A depth camera looks out through a slot in a robot's column. This frame lines the slot and holds a thin black mask in front of the camera. Distances are ahead of the camera's glass, on its centre line.

- Mask: 84 x 24 mm with round ends, 2 thick. It lies from 2 to 4 mm ahead and is fitted from behind.
- Column shell: ABS, 3 mm thick, its outer face 11 mm ahead in the middle. It curves back toward the sides at about 360 mm radius, and leans back nearly 3°.
- Slot in the shell: 92 x 30 mm with round ends.
- The outermost lenses sit 32.5 mm to either side. The camera sees about 87° across and 58° in height, from points about 4.2 mm behind its glass, and nothing may stand in that view.
- The shell's cut edge should be hidden, with no screws in sight.
- 60 a year, indoors, no load.

The front has to follow a shell that curves and leans, while the back is square to the camera. Nylon powder printing gives both without a tool, and the part is then painted.

A spigot of 99.6 x 29.6 mm fills a slot of 100 x 30 flush with the shell and hides its edge. Behind the shell a flange 6 mm wider all round takes the glue. A recess of 92.6 x 24.6 receives a mask of 92 x 24 from behind, against a lip that leaves 88 x 18 open.

From that lip the opening flares outward as a dish. Over 8 mm of depth it gains 8 mm at each end and 5 mm above and below: 45° and 32°, just more than the camera's half angles of 43.5° and 29°. At the skin a rim of about 1.6 mm is left at the ends, and about 0.8 mm below the middle, where the leaning shell stands further ahead.

Mask and slot are 8 mm longer here than those given, because the view starts behind the glass. At the lip, 8.2 mm ahead of the point it starts from, the view's edge lies 32.5 + 8.2 x tan 43.5° = 40.3 mm from the middle. The given mask allows an opening of 80, which leaves 40, and near the skin its round end would cut about 2 mm into the view's corners. An opening of 88 leaves 44, and its round end clears the corners by about 1 mm. So the shell's designer is asked for a slot of 100 x 30, and the mask's for 92 x 24; the frame doesn't fit the shorter ones.

The mask must also open wider before each lens. At its front the view's corners lie 8.2 x √(tan² 43.5° + tan² 29°) = 9.0 mm from the lens's axis, where its 15 mm openings leave 7.5. Its designer is asked for 19 mm, and the designer of the foam between mask and camera for 17 instead of 13. The foam should then be 90 mm long, like the camera: at its present 84 only 1 mm would be left beyond the last opening.

The model, in CadQuery:

```python
"""Window frame, drawn in its place in the robot: z is up and -y is ahead. The middle of the camera's glass lies at (0, -27, 363)."""

from math import radians, tan
import cadquery as cq

MAST_Y, SEAM_Y = 70, 58  # the mast's axis; the seam between the shells
COLUMN_ROWS = ((178, 131, 116, 52), (570, 108, 98, 42), (980, 72, 72, 30))  # height, half width, from the mast to the front, corner
COLUMN_DRAFT, COLUMN_CROWN = 4, 3  # the front's radius is three half widths
FRONT_WALL = 3.0
WINDOW_Z, WINDOW_SLOT, WINDOW_VIEW, PANE = 363, (100, 30), (88, 18), (92, 24, 2)  # at the lip the camera's view is 80.6 wide
CAMERA_Y = -27
PANE_GAP = 2


def both_halves(points):
    return [*points, *[(-x, y) for x, y in reversed(points)]]


def column_section(z, half, depth, corner, inset, past):
    """The outline of the crowned front half of a section. It runs on past the seam."""
    slope, crown = tan(radians(COLUMN_DRAFT)), COLUMN_CROWN * half
    depth = depth - (MAST_Y - SEAM_Y)
    deep, wide = depth - inset, half - inset
    points = both_halves([(wide + slope * past, past), (wide - slope * (deep + 1), -(deep + 1))])
    section = (
        cq.Sketch()
        .polygon([*points, points[0]])
        .push([(0, crown - depth)])
        .circle(crown - inset, mode="i")
        .reset()
        .vertices("<Y")
        .fillet(corner - inset)
        .reset()
        .moved(cq.Location(cq.Vector(0, SEAM_Y, z)))
    )
    return section.faces().val().outerWire()


def column_body(inset=0, past=20):
    """The front half of the column, so far inside the skin."""
    sections = [column_section(*row, inset, past + inset) for row in COLUMN_ROWS]
    return cq.Workplane(obj=cq.Solid.makeLoft(sections))


def stadium(y, size, z=WINDOW_Z):
    """A slot drawn across y: x to the right, z up, extruding forward."""
    return cq.Workplane("XZ", origin=(0, y, z)).slot2D(*size)


PANE_Y = CAMERA_Y - PANE_GAP


def make_window_frame():
    spigot = stadium(PANE_Y, [v - 0.4 for v in WINDOW_SLOT]).extrude(30).intersect(column_body())
    pocket = stadium(PANE_Y - PANE[2], [v + 0.6 for v in PANE[:2]]).extrude(-5)
    view = (
        stadium(PANE_Y - PANE[2], WINDOW_VIEW)
        .workplane(offset=8)
        .slot2D(WINDOW_SLOT[0] + 4, WINDOW_SLOT[1] - 2)
        .loft()
    )
    return (
        stadium(PANE_Y + 0.5, [v + 12 for v in WINDOW_SLOT])
        .extrude(30)
        .intersect(column_body(FRONT_WALL + 0.1))
        .union(spigot)
        .cut(pocket)
        .cut(view)
    )


result = make_window_frame()
```
